Job: the single point by which a crane lifts a 1,675 kg articulated roller. 400 a year.

Datum: the steering axis, and the top of two steel feet that your part stands on. The feet reach from 72 to 150 mm on either side of the axis, and from 105 mm behind it to 55 mm ahead.

Hoses and cables run lengthwise between the feet, within 40 mm of the centre and up to 347 mm high. They move as the machine steers.

The hook needs a 70 mm clear opening. Allow 33 kN upward, which is the weight doubled for a snatch. When a tipped machine is righted, the hook also pulls sideways, across the machine, with up to 16 kN. Riggers handle this part with bare hands, outdoors.

The hoses need a way through, so the eye becomes an arch with two legs, plasma-cut in one piece from 25.4 mm S355. No weld then lies between hook and feet.

Its plane stands across the machine, because the righting pull is the worst load. In that plane each 50 mm leg takes 8 kN over 360 mm, which with the push and pull in the legs gives about 150 MPa. Turned the other way, the same pull would bend the legs across their 25.4 mm: 16 kN × 0.44 m over two legs is about 650 MPa, beyond S355. A straight lift puts only 13 MPa of tension in the legs.

The arch is 170 mm wide and 361 mm high, 14 mm over the highest cable, with 45 mm corner radii. The 80 mm hole gives the hook 10 mm to spare and has 35 mm of plate above it. The program draws all edges square. After cutting, every edge, the hole's too, must be broken by 0.4 mm for the hands.

CAD program (CadQuery, mm):

```python
"""Lifting eye. It stands across the machine, so that it is pulled in its own plane when a tipped roller is righted.

It is drawn lying down: x runs across the machine and y up from the top of the feet; the steering axis is the line x = 0, z = 12.7, in the middle of the plate.
The heights in the constants are from the ground.
"""

import cadquery as cq

T19 = 19.05
T25 = 25.4
DECK_Z = 700
LIFT_EYE_Z, LIFT_HOLE, EYE_ARCH, EYE_LEG = 1185, 80, (85, 1105), 50  # the hoses pass through its arch


def both_sides(points):
    """The right half of a symmetric outline, completed."""
    return [*points, *[(-p[0], *p[1:]) for p in reversed(points) if p[0]]]


EYE_SEAT = DECK_Z + T25 + T19

high, x, arch = LIFT_EYE_Z - EYE_SEAT, EYE_ARCH[0], EYE_ARCH[1] - EYE_SEAT
points = both_sides([(x, arch, 45), (x, 0), (x + EYE_LEG, 0), (x + EYE_LEG, arch, 120), (50, high + 75, 68)])

eye = (
    cq.Workplane("XY")
    .polyline([p[:2] for p in points])
    .close()
    .moveTo(0, high)
    .circle(LIFT_HOLE / 2)
    .extrude(T25)
)
for px, py, radius in (p for p in points if len(p) == 3):
    eye = eye.edges(cq.selectors.NearestToPointSelector((px, py, T25 / 2))).fillet(radius)

result = eye
```
